- Centres the free lower end of a fixed cable pipe in a robot's turning elbow, and protects ten soft lines as they leave it.
- Datum: the lower end of the seat, z = 0, on the elbow axis.
- Seat: aluminium, 45 mm bore, 16 mm long. A retaining ring closes it below and a shoulder above.
- Pipe: 20 mm outside, 0.5 mm wall, up to 0.1 mm over size. Its end is at z = 9.65.
- The seat turns ±225 degrees round the pipe at up to 705 deg/s. No grease is planned.
- Above, a shaft with a 21 mm bore spins round the pipe at 6,000 rpm. They must not touch.
- The part may run 40 K warmer than when it was fitted.
- Side load is only the lines' light pressure. Yearly need: 200.

A dry, slow bearing that also touches cables suits acetal. I turn rim and socket in one chucking, part it off and flare it from the other end.

The outside is 45.08 mm, a light press in the seat, and the length is the seat's 16 mm. If heat relaxes the press, the ring still carries it.

The socket is 20.4 mm wide and 8 deep. By my estimate the press closes it by 0.08 mm and 40 K by 0.09, so even a pipe 0.1 over size keeps about 0.13 mm; this needs a test. At nominal size the pipe can move 0.2 mm sideways, less than its 0.5 mm gap to the spinning shaft.

Below the socket, the bore narrows to 18.6 mm. That lip stands 0.2 mm inside the pipe's wall and hides its edge. The exit flares to 26.6 mm, broken corner included, so lines bend over plastic.

The part in CadQuery (millimetres):

```python
"""J2 pipe bush."""

import math
import cadquery as cq

PRESS = 0.08
J2_PIPE = (20, 100)
PIPE_WALL = 0.5
J2_BUSH_D = 45
BUSH_L = 16
BUSH_SOCKET = 8
BUSH_PLAY = 0.4
BUSH_LIP = 0.2
BUSH_FLARE = 3


def chamfered(points):
    """A half section of (radius, height) corners; a third number breaks that corner."""
    out = []
    for k, (r, z, *size) in enumerate(points):
        if not size:
            out.append((r, z))
            continue
        for other in (points[k - 1], points[(k + 1) % len(points)]):
            run = math.hypot(other[0] - r, other[1] - z)
            out.append((r + (other[0] - r) * size[0] / run, z + (other[1] - z) * size[0] / run))
    return out


def pipe_bore(pipe):
    return pipe[0] - 2 * PIPE_WALL


def bush_section(seat, pipe):
    """Turns with the joint's output: it centres the pipe's free end, so that the pipe stays clear of the shaft that spins round it above, and its lip and flared mouth keep the harness off the pipe's edge."""
    r, socket, bore, floor = (seat + PRESS) / 2, (pipe[0] + BUSH_PLAY) / 2, pipe_bore(pipe) / 2 - BUSH_LIP, BUSH_L - BUSH_SOCKET
    return [(bore + BUSH_FLARE, 0, 1), (r, 0, 0.3), (r, BUSH_L, 0.3), (socket, BUSH_L, 1), (socket, floor), (bore, floor), (bore, 2 * BUSH_FLARE, 1)]


section = bush_section(J2_BUSH_D, J2_PIPE)

result = (
    cq.Workplane("XZ")
    .polyline(chamfered(section))
    .close()
    .revolve(360, (0, 0, 0), (0, 1, 0))
)
```
